- The lower brace in the corner of a gripper finger, between its root plate and its side plate.
- Datum: the gripper's middle (x) and the centre of the carrier that it holds (y); the finger's lower edges are at z = 0; mm, jaws open.
- Root plate above: y 298.5 to 322.5, x 65.5 to 312. Side plate above: x 297 to 312, forward from y 298.5. Both are 6061, and this piece joins their lower edges for good.
- Load: the grip pushes the side plate outward with up to 1,800 N at y 126, z 22. Side plate and an upper brace share it.
- Carrier: a plate at the same height, with corners at (266, 256) and (256, 266) and its rear edge at y 266. The finger moves 13 toward it when gripping. Keep 3 clear.
- Twenty a year, for right and left fingers.

The grip acts only 22 mm above the finger's lower edge and tries to open the corner between root and side. A flat plate under that corner ties them together close to the load.

The carrier's corner limits its shape. The front edge stays at y 270, which is 4 mm behind the carrier's rear edge. From there the outline slants forward to y 249 beside the carrier. With the jaws closed it still passes the carrier's side corner by about 7 mm. That leaves roughly 37 mm of plate between the finger's inner corner and the cut.

The rear and outer edges stand 6.5 mm inside the faces of root and side, so a fillet weld has a ledge to lie on.

It is laser-cut from 10 mm 6061, the finger's own alloy, and needs no machining. Being flat and without holes, the same blank turns over for the left finger.

The model, in FreeCAD:

```python
"""Right knee. The lower gusset, cut back to clear the carrier's corner. x and y are the finger's; z = 0 is the middle of the plate, which lies 5 below the finger's lower edges."""

import FreeCAD as App
import Part
from FreeCAD import Vector

AXIS_Y = 399.5
JAW_FACE = -77
GUSSET_T = 10
WELD_INSET = 6.5
FINGER_Y = AXIS_Y + JAW_FACE
FINGER_X1 = 312
ROOT_T = 24
GUSSET_X1, GUSSET_Y1 = FINGER_X1 - WELD_INSET, FINGER_Y - WELD_INSET
KNEE = [(235, GUSSET_Y1), (235, FINGER_Y - ROOT_T), (262, 270), (272.5, 270), (300, 249), (GUSSET_X1, 249), (GUSSET_X1, GUSSET_Y1)]

points = [Vector(x, y, -GUSSET_T / 2) for x, y in KNEE]
profile = Part.Face(Part.makePolygon(points + points[:1]))

result = profile.extrude(Vector(0, 0, GUSSET_T))
Part.show(result)
```
